Four pins stand out from the sides of the tray under our model excavator's counterweight. They are a scale detail: on a full-size machine such pins carry the weight. Here they carry nothing, but they sit where people grab the model, so each must survive 50 N sideways at its tip.

The tray is a painted steel plate, 10 mm thick. For each pin its edge has a plain hole, 4 mm in diameter and 8 mm deep, in the middle of the thickness. A bumper begins 4.5 mm from the axis of the nearest pin. Let the pin stand out no more than 15 mm. It should shine against the painted tray, and stay so outdoors.

We need 400 a year.

A pin that has to stay bright outdoors points to stainless steel, and a round stepped shape to the lathe. I turn the pin from 303, which cuts cleanly.

The shank is 3.9 mm in diameter and 7 mm long. It leaves 0.1 mm in the hole for adhesive and 1 mm at the bottom. A 7.5 mm collar covers the hole's edge and sets the depth. It stays inside the tray's 10 mm and clears the bumper by about 0.7 mm.

Outside the collar the pin tapers to 5 mm, then to 3 mm, and ends 13 mm from the tray. The weakest place is the shank at the collar: 50 × 13 = 650 N mm over 5.8 mm³ is 112 MPa. Where the 3 mm tip starts it is 94 MPa.

The part in CadQuery (millimetres):

```python
"""Tray pin."""

import cadquery as cq

RUN = 0.05
LEAD = 0.3  # lead-in chamfer

TRAY_PIN = (4, 7)

r, shank = TRAY_PIN[0] / 2 - RUN, TRAY_PIN[1]
pin = (
    cq.Workplane("XZ")
    .polyline([(0, -shank), (r - LEAD, -shank), (r, LEAD - shank), (r, 0), (3.75, 0), (3.75, 2), (2.5, 4), (2.5, 7), (1.5, 8), (1.5, 13 - LEAD), (1.5 - LEAD, 13), (0, 13)])
    .close()
    .revolve(360, (0, 0, 0), (0, 1, 0))
)

result = pin
```
